This part is the base of a floor-standing, air-driven diaphragm pump of 27 kg. It brings liquid from one port to two upright check valves. Heights are from the floor, x from the pump's centre plane.

- Port: Rp 2, facing front at x = 0, centre at height 51 mm.
- Two joints facing up at x = ±143, height 117. Each holds a rubber valve seat: body 78 mm across, rim 91 mm across and 4 thick, 13 high overall. The seat must stand 0.8 proud.
- Each joint is closed by a V-band clamp on 20° flanges, 54 mm in radius with a 4.2 mm edge. The band's lips reach in to radius 49.3.
- Floor: four M12 bolts at x = ±128.5, 114.5 mm to front and rear.
- An 87 mm silencer slants down to the rear at 45°; its axis starts midway between the joints, at height 166.
- Solids of 6 mm pass. Pressure reaches 8.6 bar if a check valve leaks against a shut supply.
- 3,000 a year.

One casting can be pipe, seat housings and feet, which saves joints below the liquid. I gravity die cast it in aluminium A356 round a single sand core that leaves through the port and both joints.

The pipe is 65 mm outside with 6 mm walls. At 8.6 bar its hoop stress is 0.86 x 26.5/6 = 3.8 MPa, so casting sets the wall, not pressure. It turns up through 42 mm bends into collars 20.5 mm deep. Their pockets are 3.2 mm deep under the seat's rim and 12.2 mm under its body, which leaves the seat 0.8 mm proud.

The feet are 254 mm long and thin from 14.5 mm at the middle to 10 at the ends, which gives them draft. Their 13 mm slots are open at the ends. Gussets about 16 mm wide and short webs tie the pipe to the feet.

Feet, joints and port are milled, the Rp 2 thread is cut 27 mm deep, and the casting is painted.

The part in CadQuery (millimetres):

```python
"""Inlet manifold."""

from math import radians, tan
import cadquery as cq

LEG_X = 143
INLET_Z = 51
LOWER_JOINT_Z = 117
CAST_WALL = 6
RP_2 = (59.61, 25.4 / 11)
PIPE_R = 32.5
BOTTOM_BEND = 42
PORT_Y, PORT_R, PORT_DEPTH, PORT_CORE = 64, 42, 34, 52
PORT_BORE, PORT_THREAD = 56.8, 27
FOOT_X, FOOT_LENGTH, FOOT_MIDDLE, FOOT_END = 128.5, 254, (59, 14.5), (52, 10)  # width and height
SLOT_Y, SLOT, GUSSET, GUSSET_Y = 114.5, 13, 16, 92
FLANGE_R, FLANGE_RIM, FLANGE_TAPER, COLLAR_R, COLLAR = 54, 4.2, 20, 47.5, 20.5
SEAT_HEIGHT = 13
SEAT_RIM = 4
SEAT_SQUEEZE = 0.8
RECESS_R = 47
POCKET_R = 39.2


def outline(points):
    """A flat face through (u, v) corners; a third number rounds that corner."""
    sketch = cq.Sketch().polygon([p[:2] for p in points + points[:1]])
    for u, v, radius in (p for p in points if len(p) > 2):
        sketch = sketch.reset().vertices(cq.NearestToPointSelector((u, v, 0))).fillet(radius)
    return sketch.reset()


def turned(points, workplane):
    """Revolves (radius, height) corners about the workplane's y axis."""
    return workplane.placeSketch(outline(points)).revolve(360, (0, 0, 0), (0, 1, 0))


def blended(one, other, radius):
    """Two bodies as one, with a fillet where they meet."""
    old = cq.Compound.makeCompound(one.edges().vals() + other.edges().vals())

    def is_new(edge):
        return cq.Vertex.makeVertex(*edge.positionAt(0.4).toTuple()).distance(old) > 0.01

    return one.union(other).edges().filter(is_new).fillet(radius)


def flange_z(r):
    return FLANGE_RIM + (FLANGE_R - r) * tan(radians(FLANGE_TAPER))


def collar(z):
    """The flange and seat housing below a clamped joint."""
    return turned([(0, 0), (FLANGE_R, 0), (FLANGE_R, -FLANGE_RIM, 1), (COLLAR_R, -flange_z(COLLAR_R), 1.5), (COLLAR_R, -COLLAR, 2), (0, -COLLAR - 4)],
                  cq.Workplane("XZ", origin=(LEG_X, 0, z)))


def pipe_run(z, bend, r, end_z):
    """The right half of a manifold's pipe, turning up to the height end_z."""
    path = (
        cq.Workplane("XZ")
        .moveTo(0, z)
        .lineTo(LEG_X - bend, z)
        .tangentArcPoint((LEG_X, z + bend), relative=False)
        .lineTo(LEG_X, end_z)
        .wire()
    )
    return cq.Workplane("YZ", origin=(0, 0, z)).circle(r).sweep(path)


def port_plane(z):
    """A workplane whose y axis points out of the port."""
    return cq.Workplane(cq.Plane(origin=(0, 0, z), xDir=(1, 0, 0), normal=(0, 0, -1)))


def port_boss(z):
    return turned([(0, -24), (PORT_R - 22, -24), (PORT_R, -4, 8), (PORT_R - 1.5, PORT_Y - 1.5), (PORT_R - 3, PORT_Y), (0, PORT_Y)], port_plane(z))


def port_core(z):
    return turned([(0, -17), (15, -17), (PORT_R - 9, 0, 8), (PORT_R - 9, PORT_Y - PORT_DEPTH - 8, 5), (PORT_CORE / 2, PORT_Y - PORT_DEPTH + 5, 5),
                   (PORT_CORE / 2, PORT_Y), (0, PORT_Y)], port_plane(z))


def foot():
    """One foot with its gusset; both thin toward the slots, which is their draft."""
    (middle, high), (end, low) = FOOT_MIDDLE, FOOT_END
    root, flare = SLOT / 2 - SLOT_Y, 20 * tan(radians(2))
    slot = outline([
        (FOOT_X + SLOT / 2 - 0.2, root, SLOT / 2 - 0.1),
        (FOOT_X + SLOT / 2 + flare, -SLOT_Y - 20),
        (FOOT_X - SLOT / 2 - flare, -SLOT_Y - 20),
        (FOOT_X - SLOT / 2 + 0.2, root, SLOT / 2 - 0.1),
    ])
    plate = (
        cq.Workplane("XZ", origin=(FOOT_X, 0, 0))
        .center(0, high / 2)
        .rect(middle, high)
        .workplane(offset=FOOT_LENGTH / 2)
        .center(0, (low - high) / 2)
        .rect(end, low)
        .loft()
        .edges()
        .filter(lambda e: e.Center().z > 1 and e.Center().y < -1)
        .fillet(1.5)
        .cut(cq.Workplane("XY").placeSketch(slot).extrude(20))
    )
    gusset = (
        cq.Workplane("YZ", origin=(FOOT_X, 0, 0))
        .polyline([(0, 5), (-GUSSET_Y - 8, 5), (12 - PIPE_R, INLET_Z + 6), (0, INLET_Z + 6)])
        .close()
        .extrude(GUSSET, both=True)
        .intersect(cq.Workplane("XZ", origin=(FOOT_X, 0, 35)).rect(GUSSET + 2, 110).extrude(GUSSET_Y + 10, taper=1.2))
        .edges()
        .filter(lambda e: e.Length() > 60 and e.Center().z > 10)
        .fillet(3)
    )
    return blended(plate, gusset, 4).mirror("XZ", union=True)


def inlet_body():
    pipe = pipe_run(INLET_Z, BOTTOM_BEND, PIPE_R, LOWER_JOINT_Z - 10)
    half = blended(blended(pipe, foot(), 2), collar(LOWER_JOINT_Z), 3)
    for x, (low, high) in (FOOT_X - FOOT_MIDDLE[0] / 2 + 2, (10, 28)), (LEG_X - COLLAR_R + 2.3, (78, LOWER_JOINT_Z - COLLAR + 2)):  # webs that tie the bend to the foot and to the collar
        web = outline([(x, -8, 7.9), (x + 24, -8), (x + 24, 8), (x, 8, 7.9)])
        half = half.union(cq.Workplane("XY", origin=(0, 0, low)).placeSketch(web).extrude(high - low))
    return blended(half.mirror("YZ", union=True), port_boss(INLET_Z), 5)


def inlet_core():
    pipe = pipe_run(INLET_Z, BOTTOM_BEND, PIPE_R - CAST_WALL, LOWER_JOINT_Z)
    return pipe.mirror("YZ", union=True).union(port_core(INLET_Z))


manifold = inlet_body().cut(inlet_core())

for r, depth in (RECESS_R, SEAT_RIM - SEAT_SQUEEZE), (POCKET_R, SEAT_HEIGHT - SEAT_SQUEEZE):
    manifold = manifold.cut(cq.Workplane("XY", origin=(LEG_X, 0, LOWER_JOINT_Z)).circle(r).extrude(-depth))

manifold = manifold.intersect(cq.Workplane("YZ").rect(400, 400).extrude(250)).mirror("YZ", union=True)

# The Rp 2 port.
for d, depth in (PORT_BORE, PORT_DEPTH), (RP_2[0], PORT_THREAD):
    manifold = manifold.cut(cq.Workplane("XZ", origin=(0, -PORT_Y, INLET_Z)).circle(d / 2).extrude(-depth))

result = manifold
```
